Under our floor robot a brush roller turns in a hinged frame. The owner must open it by hand to clean the roller; this part closes it. Zero: the floor under the roller's axis, on the robot's centre line; x left, y back, z up, in mm.

- Roller: 38 across, x -82.5 to 80.5, resting on the floor.
- Frame: underside z 6.5. Four blocks at x ±58, 10 wide, outer faces y ±24, ledges on top at z 17. Drive housing from x 86; its screw blocks on the frame fill x 78 to 86, out to y ±26.4, from z 6.5 up. The frame's other end wall has its inner face at x -93.8.
- Loose bearing cap: x -93 to -86, 14 square, underside z 12; hold it up.
- Rubber lip, 163 x 5.1 x 1: carry it at y 15.8 to 16.8, z 1.4 to 6.5.
- Hinge: y -51, z 24; 5 degrees up, 3.5 down.
- Chassis: underside z 9.5; bay x -97 to 100, y -32.9 to 28.3.

It meets 15 mm sills at 0.3 m/s. On carpet the roller may sink 1 to 1.5 mm before the frame is carried. Yearly need: 300,000.

This is a frame that snaps on, slides over floors and takes knocks, so I mould it in tough PC-ABS.

- The plate is 2 mm thick, z 4.5 to 6.5, with one window round the roller. The lip is glued to the window's rear edge.
- Four hooks, 10 mm wide, reach over the ledges. Their barbs are 0.8 mm with a ramp on the holding side, so a firm pull frees them without tools. Bending strains the rear pair by about 1.5 x 1.4 x 0.8 / 11.5² = 1.3%. The front pair stands in the rising front edge and is free over only 9.5 mm. As thick as the rear pair, it would strain by 1.5 x 1.4 x 0.8 / 9.5² = 1.9%. PC-ABS bears about 1.5% at every cleaning, so the front pair is 1 mm thick: 1.5 x 1 x 0.8 / 9.5² = 1.3%.
- The front edge rises at 33 degrees to z 10.3, above the chassis' underside at rest. A sill meets a slope and lifts the frame, where a square edge would catch. The slope ends at x 77, beside the drive's screw block. That block's square lower edge stands 0.7 mm below the line of the slope, so a sharp sill can catch there. I ask the designers of the frame and the drive housing for a bevel on the block and the housing's flange, 1.5 mm back and 1 mm up, which clears the line by 0.3 mm. Without it, the sill can still catch.
- Two skids, one past each end of the roller, reach down to z 1.6. Their rear ends lie about 69 mm from the hinge and the roller 51 mm, so the roller sinks 1.6 x 51 / 69 = 1.2 mm before they carry.
- A post of 3 x 9 mm holds the bearing cap up. With the guard off, cap and roller come out.
- The hooks don't stop the guard from sliding toward -x, and after 1 mm the window's edge would rub on the roller's end. So the post has a rib on its outer face, 1.2 mm thick and 2.5 mm long, out to x -93.5, and the frame's end wall stops it after 0.3 mm. A post thickened to 5.5 mm would do the same, but would sink and cool slowly on a 2 mm plate.

The model below shows the guard alone, without the frame and the drive housing that need the bevel.

The part in CadQuery (millimetres):

```python
"""Brush guard."""

import cadquery as cq

DRAFT = 1
SIDES = (1, -1)  # left, right
ROLLER_D = 38
ROLLER_X = (-82.5, 80.5)
ROLLER_Z = ROLLER_D / 2
CHAMBER_R, FRAME_Z, FRAME_X = 20.3, 6.5, (-89.8, 86)
FLOAT_X = 75
GUARD_Z = 4.5
GUARD_NOSE = (-31.2, 10.3)
SKID_Z = 1.6
LATCH_XS, LATCH_Y, LATCH_Z = (58, -58), 23.8, 17
END_CAP = 14
END_CAP_X = -86
POCKET_END_X = -95.8


def block(x0, x1, y0, y1, start, end, draft=0):
    """A rectangle extruded from one level to another; it narrows by the draft as it goes."""
    plane = cq.Workplane("XY", origin=((x0 + x1) / 2, (y0 + y1) / 2, start))
    return plane.rect(x1 - x0, y1 - y0).extrude(end - start, taper=draft)


def profile(corners, x0, x1):
    """A polygon of (y, z) corners extruded along x."""
    return cq.Workplane("YZ", origin=(x0, 0, 0)).polyline(corners).close().extrude(x1 - x0)


HOOK_WINDOW = (-5.3, 5.3, -0.12, 1.3)  # under the barb of a hook 10 wide
HOOK_RAMP, RAMP_FOOT = 1.1, 0.12  # the ramp starts this far below its ledge


def hook(width, root, catch, thick=1.3, barb=0.8, ramp=0):
    """A snap arm that stands on the y axis at height root; its barb points to +y and bears from height catch. With a ramp, a pull lets it go."""
    crest = catch + ramp
    side = [
        (-0.12, root),
        (0, catch),
        (barb, crest),
        (barb, crest + 0.5),
        (-0.3, crest + 2.6),
        (0.1 - thick, crest + 2.6),
        (-thick - 0.2, root),
    ]
    return profile(side, -width, width).intersect(
        block(-width / 2, width / 2, -4, 4, root, crest + 3, DRAFT)
    )


LIP_Y = 15.8
LATCHES = [(x, s) for x in LATCH_XS for s in SIDES]


def at_latch(solid, x, s):
    return solid.rotate((0, 0, 0), (0, 0, 1), 90 + 90 * s).translate((x, s * (LATCH_Y + 0.15), 0))


def guard_ramp():
    """What lies under the guard's nose, which rises into the chassis so that a sill lifts the frame."""
    return profile(
        [(-CHAMBER_R - 2, GUARD_Z), GUARD_NOSE, (GUARD_NOSE[0], GUARD_Z)], POCKET_END_X, FRAME_X[1]
    )


(tip_y, tip_z), heel = GUARD_NOSE, -LATCH_Y + 0.2
nose = [
    (heel, GUARD_Z),
    (tip_y, GUARD_Z),
    (tip_y, tip_z + 1.2),
    (tip_y + 1.4, tip_z + 1.2),
    (heel - 0.3, FRAME_Z + 1),
    (heel, FRAME_Z),
]
guard = (
    block(POCKET_END_X, FRAME_X[1] - 0.3, heel, LATCH_Y + 1.7, GUARD_Z, FRAME_Z)
    .union(profile(nose, POCKET_END_X, FLOAT_X + 2.4))
    .cut(
        block(ROLLER_X[0] - 2.5, ROLLER_X[1] + 1, -15.3, LIP_Y + 1, GUARD_Z, FRAME_Z)
        .edges("|Z")
        .fillet(1)
    )
    # holds the end cap up
    .union(block(END_CAP_X - 5, END_CAP_X - 2, -4.5, 4.5, FRAME_Z, ROLLER_Z - END_CAP / 2, DRAFT))
    # its rib meets the frame's end wall before the window meets the roller
    .union(block(POCKET_END_X + 2.3, END_CAP_X - 4, -0.6, 0.6, FRAME_Z, ROLLER_Z - END_CAP / 2, DRAFT))
)

for x in (END_CAP_X - 1.5, FRAME_X[1] - 2.3):  # skids; when they are down, the roller presses 1.2 into the floor
    skid = profile([(-20, GUARD_Z), (-6, SKID_Z), (19, SKID_Z), (24.5, GUARD_Z)], x - 2, x + 2)
    skid = skid.edges("|X").edges("<Z").edges("<Y").fillet(6)
    skid = skid.edges("|X").edges("<Z").edges(">Y").fillet(3)
    guard = guard.union(skid.intersect(block(x - 1.3, x + 1.3, -30, 30, GUARD_Z, 0, DRAFT)))

for x, s in LATCHES:
    guard = guard.cut(at_latch(block(*HOOK_WINDOW, GUARD_Z, LATCH_Z), x, s))

# the front hooks are free over less of their height, and so are thinner
for x, s in LATCHES:
    arm = hook(10, FRAME_Z, LATCH_Z - RAMP_FOOT, thick=0.9 if s < 0 else 1.3, ramp=HOOK_RAMP)
    guard = guard.union(at_latch(arm, x, s))

result = guard.cut(guard_ramp())
```
